Twelve of these walls go into each chest, 3,600 a year, and any of them must fit either side of any drawer. From the middle of the outer face (x along, y up), the box ends at x = ±200 and may use y = ±82; its end walls have tongues 5.8 mm thick, centred at x = ±190.9, whose tips stop 6 mm from the outer face; the bottom, a sheet of up to 6.4 mm carrying 15 kg, has its underside at y = −57. The slide is held by Euro screws entering 9 mm at y = 0, x = 0 and ±160. A locking strip, which can be pulled with 135 N, takes 4 mm wood screws entering 8 mm, either at y = 66, x = −167, −137, −37, 103 and 133, or at y = −45, x = −133, −103, 37, 137 and 167.

Plywood of 12 mm holds screws in its face. Grooved to half its thickness, it keeps only a quarter of its bending strength, but that is ample: half of the 15 kg, 74 N, acts 6.25 mm from the middle of the remaining wood and bends it with 74 × 6.25 / (400 × 6² / 6) = 0.2 MPa. The side is 400 × 150 mm, with the top edges chamfered by 1 mm for the hands.

The housings for the ends are 6 mm wide and run the full height. They are cut to leave 6 mm of wood, measured from the table, so the tongues bottom at the same place in a thick or a thin sheet and the drawer keeps its width. A lip of 6.1 mm remains outside each. The groove for the bottom is 6.5 mm wide, with its lower flank at y = −57.

On the outer face, the Euro screws get 5 mm pilots, 9.5 deep. Both sets of strip pilots are drilled in every piece, 2.8 mm wide and 9 deep, so one part serves all positions.

CAD program (CadQuery, mm):

```python
"""Drawer side."""

import cadquery as cq

ease = 1  # on the edges that a hand meets
gap = 4  # between drawer fronts
front_h = 218
pitch = front_h + gap
pilot_d = 2.8
system_hole = 5
box_pilot = 9.5
wall, web = 12, 6  # web: what a housing leaves of a side; the ends bottom on it, so the plywood's thickness doesn't set the box's width
groove_w = 6.5
groove_d = wall - web
box_d = 400
box_h = 150
end_tongue = 5.8
housing_w = 6
housing_x = box_d / 2 - wall + end_tongue / 2
floor_y = 18 - box_h / 2  # the groove's lower flank, on which the bottom is glued
groove_y = floor_y + groove_w / 2
box_screw_xs = (-160, 0, 160)
lock_pitch = pitch / 2
lock_lift = 8
pin_gap = 10
pin_play = 2
cam_h = pin_gap - pin_play + lock_lift
cam_back, cam_pilot = 24, 9  # the cam is the locking strip; its middle lies cam_back behind the box's
cam_screw_xs = (-157, -127, 13, 113, 143)  # a pair near each end; the odd one lets the strip fit only one way round
cam_low = -53  # the strip's underside on a right drawer; on a left one it lies higher by lock_pitch
cam_places = {-1: (-cam_back, cam_low + lock_pitch), 1: (cam_back, cam_low)}  # on a drawer side, by column
cam_screws = [(x + c * dx, y + cam_h / 2) for c, (x, y) in cam_places.items() for dx in cam_screw_xs]


def drawer_wall(length):
    """Plywood, inner face up, grooved for the bottom."""
    groove = cq.Workplane("XY", origin=(0, groove_y, wall)).box(length, groove_w, 2 * groove_d)
    return (
        cq.Workplane("XY")
        .box(length, box_h, wall, centered=(True, True, False))
        .edges("|X and >Y")
        .chamfer(ease)
        .cut(groove)
    )


housings = (
    cq.Workplane("XY", origin=(0, 0, wall))
    .pushPoints([(-housing_x, 0), (housing_x, 0)])
    .box(housing_w, box_h, 2 * groove_d)
)
box_holes = (
    cq.Workplane("XY")
    .pushPoints([(x, 0) for x in box_screw_xs])
    .circle(system_hole / 2)
    .extrude(box_pilot)
)
cam_holes = cq.Workplane("XY").pushPoints(cam_screws).circle(pilot_d / 2).extrude(cam_pilot)

result = drawer_wall(box_d).cut(housings).cut(box_holes).cut(cam_holes)
```
